This part closes the rear of a 115 mm square servo motor, carries the rear bearing and houses the feedback unit; 5,000 a year, IP64. Distances run rearward from its joint with the housing, whose mouth is 106 mm in bore and 6.5 deep. Four M5 tie rods on a 93 mm square reach 9.8 mm past the joint. The bearing, 40 mm outside, lies from 7 to 19, with a 2 mm wave spring behind it; it brings 109 N radially and 85 N of spring force. The feedback carrier seats at 24, on a 40 mm bore and four M4 screws at radius 45 on the diagonals, and its unit reaches to 55. A cover with four M3 screws on a 96 mm square closes the rear at 66. On top stands a terminal box, its middle at 41.5, with M4 screws on 54 x 36 mm and a 42 x 11 mm lead opening at 51.5. Power leads come from the winding, and the box must be earthed through this part.

One piece has to hold a bearing true and also be a deep box, so I die cast it in A380 and machine what mates. The chamber opens rearward behind a 4 mm web, so it draws straight out of the die. The register and the 40 mm bearing seat are turned from the same side, which keeps the rotor central; an O-ring groove in the register seals the joint. The seat runs on to 21 mm and ends at a 30 mm bore, whose lip backs the spring.

The hub continues to a 39.96 mm pilot for the carrier, with diagonal ribs out to the four screw bosses. Rod bosses 16.5 mm high take blind M5 threads 12 deep, so the rods can't leak into the chamber. A 40 x 12 mm window above the hub passes the leads. The roof stays level for the box, is about 7 mm thick at its screws, and has bare spot faces there for the earth current.

The model, in build123d:

```python
"""Rear shield."""

from functools import cache
from math import cos, radians, sin, tan
from build123d import *

BODY = 115
REAR_SHIELD_Y = 168
REGISTER_D, REGISTER_LENGTH, REGISTER_BORE = 106, 6, 99
ORING_CORD, ORING_GROOVE_D, ORING_GROOVE_W, ORING_AT = 2, 103, 2.7, 2.8
ROD_PITCH = 93
STOCK = 0.5  # machining stock on the castings
DRAFT = 2
CORED_D = 3.9  # cast lead of a drilled hole
LEAD_IN = 0.5
SLIP, REGISTER_PLAY = 0.04, 0.08  # clearance of pilots, and of the shields in the housing
PITCH = {3: 0.5, 4: 0.7, 5: 0.8, 6: 1}
EARTH_LAND = 0.3  # depth of the spot faces that carry the earth current and are masked for painting
FACE_RIB_W = 2.4
REAR_BEARING, REAR_BEARING_Y = (17, 40, 12, 6.7), 175  # 6203
SPRING_Y = REAR_BEARING_Y + REAR_BEARING[2]
SPRING_FITTED = 2
REAR_LENGTH, REAR_R, REAR_TAPER = 66, 21, 0.7
REAR_WALL, REAR_WEB, REAR_ROOM_DRAFT = 3, 3.5, 0.9
COVER_SCREWS, COLUMN_D, ROD_BOSS_D, ROD_BOSS_H = 96, 8.8, 9.5, 16.5
REAR_HUB_D, REAR_HUB_BORE = 48, 30
WINDOW, WINDOW_UP = (40, 12), 40  # way for the winding's leads
DIMPLE_D, DIMPLE_Y, DIMPLE_DOWN, DIMPLE_DEPTH = 14, 182, 6, 0.6
MOUTH_R = 4  # corners of the opening under the cover
BOX_Y = 209.5
BOX_SCREWS = (54, 36)
FOOT_LAND_D = 8
LEAD_SLOT = (42, 11, 3)
LEAD_SLOT_AT = 10
CARRIER_Y = 192
PILOT_D, PILOT_H = 40, 2.5
CLAMP_R = 45


def slope(degrees):
    return tan(radians(degrees))


def polar(radius, degrees):
    return radius * cos(radians(degrees)), radius * sin(radians(degrees))


def corners(width, length):
    return [(sx * width / 2, sy * length / 2) for sx, sy in ((1, 1), (-1, 1), (-1, -1), (1, -1))]


DIAGONALS = (45, 135, 225, 315)
ROD_PLACES = corners(ROD_PITCH, ROD_PITCH)
COVER_PLACES = corners(COVER_SCREWS, COVER_SCREWS)
CLAMP_PLACES = [polar(CLAMP_R, a) for a in DIAGONALS]
ROD_TAP = (5, 12)
COVER_TAP = (3, 8)
CLAMP_TAP = (4, 10)


def half_section(*points):
    """The half section of a round piece, from (diameter, z) corners."""
    with BuildSketch(Plane.XZ) as section:
        Polygon(*[(d / 2, z) for d, z in points], align=None)
    return section.sketch


def discs(places, d, z=0.0):
    with BuildSketch(Plane.XY.offset(z)) as sketch:
        with Locations(*places):
            Circle(d / 2)
    return sketch.sketch


def spokes(angles, r0, r1, width, z):
    with BuildSketch(Plane.XY.offset(z)) as sketch:
        for angle in angles:
            with Locations(polar((r0 + r1) / 2, angle)):
                Rectangle(r1 - r0, width, rotation=angle)
    return sketch.sketch


def corner_lobes(places, radius):
    """A round end about each corner screw, running out through both sides of its corner."""
    with BuildSketch() as sketch:
        for x, y in places:
            with Locations((x + 2 * radius * x / abs(x), y + 2 * radius * y / abs(y))):
                RectangleRounded(6 * radius, 6 * radius, radius)
    return sketch.sketch


def drill_depth(thread, depth):
    """How deep the tap drill goes at its full diameter."""
    return depth + 2 * PITCH[thread]


def tapped_hole(thread, depth):
    """A blind tapped hole from z = 0 down, with its drill's run-out and point."""
    core, end = thread - PITCH[thread], drill_depth(thread, depth)
    with BuildPart() as hole:
        revolve(half_section((0, 0), (thread, 0), (thread, -depth), (core, -depth), (core, -end), (0, -end - core / 2 * slope(20))), Axis.Z)
    return hole.part


def edges_at(part, z):
    return part.edges().filter_by(lambda e: abs(e.bounding_box().min.Z - z) < 1e-3 and abs(e.bounding_box().max.Z - z) < 1e-3)


def register_profile(z, way):
    """A shield's register, from its lead-in to the joint face at z; it points along way."""
    d = REGISTER_D - REGISTER_PLAY
    return [(d - 2 * LEAD_IN, z + way * REGISTER_LENGTH), (d, z + way * (REGISTER_LENGTH - LEAD_IN)), (d, z)]


def register_cut(z, way):
    """What the lathe takes off round the register, with the O-ring's groove."""
    groove = z + way * ORING_AT
    with BuildSketch(Plane.XZ) as section:
        Polygon(*[(d / 2, h) for d, h in register_profile(z, way)[::way]], *[(BODY, z), (BODY, z + way * REGISTER_LENGTH)][::way], align=None)
        with Locations((ORING_GROOVE_D / 2, groove)):
            Rectangle(2 * ORING_CORD, ORING_GROOVE_W, align=(Align.MIN, Align.CENTER))
    return section.sketch


def cast_register(z, way):
    """The register ring as cast, standing on the joint face at z."""
    lean = 2 * REGISTER_LENGTH * slope(DRAFT)
    outline = [(REGISTER_BORE - 2 * lean, 0), (REGISTER_D + 2 * STOCK + lean, 0), (REGISTER_D + 2 * STOCK, REGISTER_LENGTH), (REGISTER_BORE, REGISTER_LENGTH)]
    return half_section(*[(dia, z + way * h) for dia, h in outline])


def rear_outline():
    """The body at the cover joint. Sides and bottom have drawn in by their draft; the top stays level for the box."""
    with BuildSketch() as sketch:
        with Locations((0, REAR_TAPER / 2)):
            RectangleRounded(BODY - 2 * REAR_TAPER, BODY - REAR_TAPER, REAR_R)
    return sketch.sketch


def rear_opening(inset=0.0):
    """The mouth of the feedback chamber, between its four screw columns."""
    wall = REAR_WALL + MOUTH_R
    with BuildSketch() as sketch:
        with Locations((0, REAR_TAPER / 2)):
            RectangleRounded(BODY - 2 * REAR_TAPER - 2 * wall, BODY - REAR_TAPER - 2 * wall, REAR_R - wall)
        add(corner_lobes(COVER_PLACES, COLUMN_D / 2 + MOUTH_R), mode=Mode.SUBTRACT)
        offset(amount=MOUTH_R - inset)
    return sketch.sketch


CARRIER_SEAT = CARRIER_Y - REAR_SHIELD_Y
SPRING_SEAT = SPRING_Y + SPRING_FITTED - REAR_SHIELD_Y
BOX_ON_SHIELD = BOX_Y - REAR_SHIELD_Y
SCREW_PAD = 7  # the roof's thickness under the box screws
ROOF = Plane((0, BODY / 2, BOX_ON_SHIELD), x_dir=(-1, 0, 0), z_dir=(0, 1, 0))


def roof_slot():
    """The drafted way for the leads through the rear shield's roof."""
    with BuildPart() as slot:
        with BuildSketch(ROOF):
            with Locations((0, LEAD_SLOT_AT)):
                RectangleRounded(*LEAD_SLOT)
        extrude(amount=-SCREW_PAD, taper=2 * DRAFT)
    return slot.part


def feedback_chamber():
    with BuildPart() as room:
        extrude(Pos(0, 0, REAR_LENGTH + STOCK) * rear_opening(), REAR_WEB - REAR_LENGTH - STOCK, taper=REAR_ROOM_DRAFT)
        fillet(edges_at(room, REAR_WEB), 1.5)
    return room.part


@cache
def rear_shield_casting():
    end, seat, bore = REAR_LENGTH + STOCK, CARRIER_SEAT + STOCK, REAR_BEARING[1] - 2 * STOCK
    with BuildPart() as shield:
        with BuildSketch(Plane.XY.offset(-STOCK)):
            RectangleRounded(BODY, BODY, REAR_R)
        with BuildSketch(Plane.XY.offset(end)):
            add(rear_outline())
        loft(ruled=True)
        add(feedback_chamber(), mode=Mode.SUBTRACT)
        revolve(cast_register(0, -1), Axis.Z)
        # Cored bosses for the tie rods
        extrude(discs(ROD_PLACES, ROD_BOSS_D, ROD_BOSS_H), 1 - ROD_BOSS_H, taper=-DRAFT)
        extrude(discs(ROD_PLACES, CORED_D, -STOCK), ROD_TAP[1], taper=DRAFT + 1, mode=Mode.SUBTRACT)
        # Pads under the roof for the box screws
        with BuildSketch(Plane.XY.offset(REAR_LENGTH - 2)):
            with Locations(*[(s * BOX_SCREWS[0] / 2, BODY / 2 - 4.4) for s in (-1, 1)]):
                RectangleRounded(8, 5, 1.5)
        extrude(amount=REAR_WEB - REAR_LENGTH + 1, taper=-REAR_ROOM_DRAFT)
        # Bearing hub, and the carrier's pilot, bosses and ribs
        revolve(half_section((0, REAR_WEB), (REAR_HUB_D + 3.5, REAR_WEB), (REAR_HUB_D + 1.5, REAR_WEB + 1), (REAR_HUB_D, seat), (PILOT_D + 3 * STOCK, seat),
                             (PILOT_D + 2 * STOCK, CARRIER_SEAT + PILOT_H), (0, CARRIER_SEAT + PILOT_H)), Axis.Z)
        extrude(discs(CLAMP_PLACES, 8, seat), REAR_WEB - seat - 1, taper=-DRAFT)
        extrude(spokes(DIAGONALS, REAR_HUB_D / 2 - 1, CLAMP_R, FACE_RIB_W, seat - 3), REAR_WEB - seat + 2, taper=-DRAFT)
        revolve(half_section((0, -STOCK), (bore, -STOCK), (bore - 1.2, SPRING_SEAT - STOCK), (REAR_HUB_BORE - 3 * STOCK, SPRING_SEAT - STOCK),
                             (REAR_HUB_BORE - STOCK, CARRIER_SEAT + PILOT_H), (0, CARRIER_SEAT + PILOT_H)), Axis.Z, mode=Mode.SUBTRACT)
        # Ways for the leads
        with BuildSketch(Plane.XY.offset(REAR_WEB)):
            with Locations((0, WINDOW_UP)):
                SlotOverall(*WINDOW)
        extrude(amount=-REAR_WEB - STOCK, taper=2 * DRAFT, mode=Mode.SUBTRACT)
        add(roof_slot(), mode=Mode.SUBTRACT)
    return shield.part


REAR_SEAT_PROFILE = [(REAR_BEARING[1] + 4 * LEAD_IN, -STOCK), (REAR_BEARING[1], 2 * LEAD_IN - STOCK), (REAR_BEARING[1], SPRING_SEAT),
                     (REAR_HUB_BORE, SPRING_SEAT), (REAR_HUB_BORE, CARRIER_SEAT + PILOT_H + 2)]
PILOT_PROFILE = [(PILOT_D - SLIP - 2 * LEAD_IN, CARRIER_SEAT + PILOT_H), (PILOT_D - SLIP, CARRIER_SEAT + PILOT_H - LEAD_IN), (PILOT_D - SLIP, CARRIER_SEAT)]
CLAMP_FACE_D = 2 * CLAMP_R + 10

with BuildPart() as shield:
    add(rear_shield_casting())
    revolve(register_cut(0, -1), Axis.Z, mode=Mode.SUBTRACT)
    revolve(half_section((0, -STOCK), *REAR_SEAT_PROFILE, (0, REAR_SEAT_PROFILE[-1][1])), Axis.Z, mode=Mode.SUBTRACT)
    revolve(half_section((0, CARRIER_SEAT + PILOT_H), *PILOT_PROFILE, (CLAMP_FACE_D, CARRIER_SEAT), (CLAMP_FACE_D, REAR_LENGTH),
                         (2 * BODY, REAR_LENGTH), (2 * BODY, REAR_LENGTH + 1), (0, REAR_LENGTH + 1)), Axis.Z, mode=Mode.SUBTRACT)
    with Locations(*[Location((x, y, 0), (180, 0, 0)) for x, y in ROD_PLACES]):
        add(tapped_hole(*ROD_TAP), mode=Mode.SUBTRACT)
    with Locations(*[(x, y, REAR_LENGTH) for x, y in COVER_PLACES]):
        add(tapped_hole(*COVER_TAP), mode=Mode.SUBTRACT)
    with Locations(*[(x, y, CARRIER_SEAT) for x, y in CLAMP_PLACES]):
        add(tapped_hole(*CLAMP_TAP), mode=Mode.SUBTRACT)
    extrude(ROOF * discs(corners(*BOX_SCREWS), 4), -SCREW_PAD - 2, mode=Mode.SUBTRACT)
    # Bare lands under the box's feet
    extrude(ROOF * discs(corners(*BOX_SCREWS), FOOT_LAND_D), EARTH_LAND, both=True, mode=Mode.SUBTRACT)
    # Shallow round mark in the -X side, the right one seen from the motor's shaft end
    extrude(Plane.YZ.offset(DIMPLE_DEPTH - BODY / 2) * discs([(-DIMPLE_DOWN, DIMPLE_Y - REAR_SHIELD_Y)], DIMPLE_D), -1, mode=Mode.SUBTRACT)

result = shield.part
```
